Rubber-tracked carrier, track rollers: ten per machine, 600 a year, and I want one design for all places.

Take the track's middle plane as datum. The roller runs on the rubber, 60 mm below its axle. Two rows of guide horns, 13 to 27 mm either side of the middle and 22 high, must pass freely. The fixed 20 mm axle has shoulders 26 mm either side of the middle, which set the inner rings of two 6204 bearings (20 × 47 × 14). A 28 × 47 × 7 lip seal goes outside each bearing. The narrowest fork is 123 wide inside.

The load reaches 3.3 kN, at walking pace, in mud and grit.

One piece for ten places must suit the narrowest fork, so the roller is 96 wide and 120 across. It is turned from C45, one half in each set-up, and powder coated.

Two treads, each 18 wide, run on the rubber outside the horns. The 60 mm gap between them leaves 3 mm beside each row. The waist is 54 across, which leaves 11 mm over the horns' tips.

Each end has one 47 mm bore for both bearing and seal, with a press fit. It is 22.2 deep, 0.2 more than the axle's shoulder needs. The axle alone then spaces the bearings, and the roller can't squeeze them against each other. Running straight, each bearing carries 1.65 kN, a quarter of its static rating.

Six 20 mm holes through the treads take out weight. They leave 8 mm of metal under the running surface.

The part in build123d (millimetres):

```python
"""Roller."""

from build123d import *

ROLLER_R, ROLLER_W, ROLLER_GAP, ROLLER_WAIST = 60, 96, 60, 27
ROLLER_HOLES, ROLLER_HOLE, ROLLER_HOLE_R = 6, 20, 42
B6204 = (20, 47, 14, 28.6)
BORE_FIT = -0.02
BEARING_IN = 8
SEAT_PLAY = 0.2


def rounded(points):
    """A polygon whose corners (u, v, r) are rounded."""
    with BuildSketch() as sketch:
        Polygon(*[p[:2] for p in points], align=None)
        for p in points:
            if len(p) > 2:
                fillet(sketch.vertices().sort_by_distance((*p[:2], 0))[0], p[2])
    return sketch.sketch


def section(points):
    """The half section (r, z) of a turned piece."""
    return Plane.XZ * rounded(points)


def both_ends(half):
    return half + [(r, -z) for r, z in half[::-1]]


def seat(bearing, end, bore):
    """From a wheel's bore out through the seat of its bearing and seal to the face at end."""
    r, floor = (bearing[1] + BORE_FIT) / 2, end - BEARING_IN - bearing[2] - SEAT_PLAY
    return [(bore / 2, floor), (r, floor), (r, end - 0.8), (r + 0.8, end)]


end, gap = ROLLER_W / 2, ROLLER_GAP / 2
with BuildPart() as roller:
    revolve(section(both_ends(seat(B6204, end, 40) + [(ROLLER_R - 2, end), (ROLLER_R, end - 2), (ROLLER_R, gap), (ROLLER_WAIST, gap)])), Axis.Z)
    with PolarLocations(ROLLER_HOLE_R, ROLLER_HOLES):
        Cylinder(ROLLER_HOLE / 2, ROLLER_W, mode=Mode.SUBTRACT)

result = roller.part
```
